Three motor leads lie side by side on top of each arm of a quadcopter, and need protection from grass, sun and fingers.

- The arm's top is flat and 13.8 mm wide. It may not be drilled.
- The leads are 2.3 mm thick, 2.5 mm apart, and run straight along the arm's middle.
- Measured from the aircraft's centre, they leave the body at 99 mm. The motor's turning bell begins at 172.7 mm, and its lower edge is 5.5 mm above the arm.
- The leads must pass freely at both ends.
- It must come off when an arm or motor is changed.
- It carries no load but knocks and the propeller's wind.

12,000 a year are needed.

A channel open below does the job: 63 mm long, 12 mm wide and 5.5 mm high. It lies from 108 to 171 mm, and so ends 1.7 mm short of the bell.

At the body it misses a need: 108 − 99 = 9 mm of the leads lie bare to grass, sun and fingers. The cover must start at 101 mm and be 70 mm long. Its outer end then stays where it is, and 2 mm keep it clear of the body.

The wall is 1.4 mm, which leaves a way 9.2 mm wide at the foot and 4.1 mm high. The three leads take 2 × 2.5 + 2.3 = 7.3 mm, so they lie loose in one layer. The way runs out at both ends.

The arm can't be drilled, so the two legs end in flat feet for adhesive tape, 2 × 63 × 1.4 = 176 mm² in all. That holds a part without load and still peels.

At 12,000 a year it is moulded, in ASA, which stands sunlight. Sides and ends lean 4°, so a plain two-part mould releases it without slides. The upper corners are rounded at 3 mm, and grass slides over them.

CAD program (CadQuery, mm):

```python
"""Lead cover. x runs outward along the arm from the cover's inner end, 108 mm from the aircraft's centre; z = 0 is the arm's top."""

import math
import cadquery as cq

COVER_L = 63
COVER_W = 12
COVER_H = 5.5
COVER_R = 3
COVER_WALL = 1.4
COVER_LEAN = 4


def cover_body(inset):
    """At COVER_WALL it is the leads' way, and runs out at both ends."""
    lean = math.tan(math.radians(COVER_LEAN))
    half, height = COVER_W / 2 - inset, COVER_H - inset
    top = half - height * lean
    body = (
        cq.Workplane("YZ")
        .polyline([(-half, 0), (half, 0), (top, height), (-top, height)])
        .close()
        .extrude(COVER_L)
        .edges("|X and >Z")
        .fillet(COVER_R - inset)
    )
    if inset < COVER_WALL:
        run = height * lean
        side = (
            cq.Workplane("XZ")
            .polyline([(0, 0), (COVER_L, 0), (COVER_L - run, height), (run, height)])
            .close()
            .extrude(COVER_W, both=True)
        )
        body = body.intersect(side)
    return body


outside, way = cover_body(0), cover_body(COVER_WALL)
result = outside.cut(way)
```
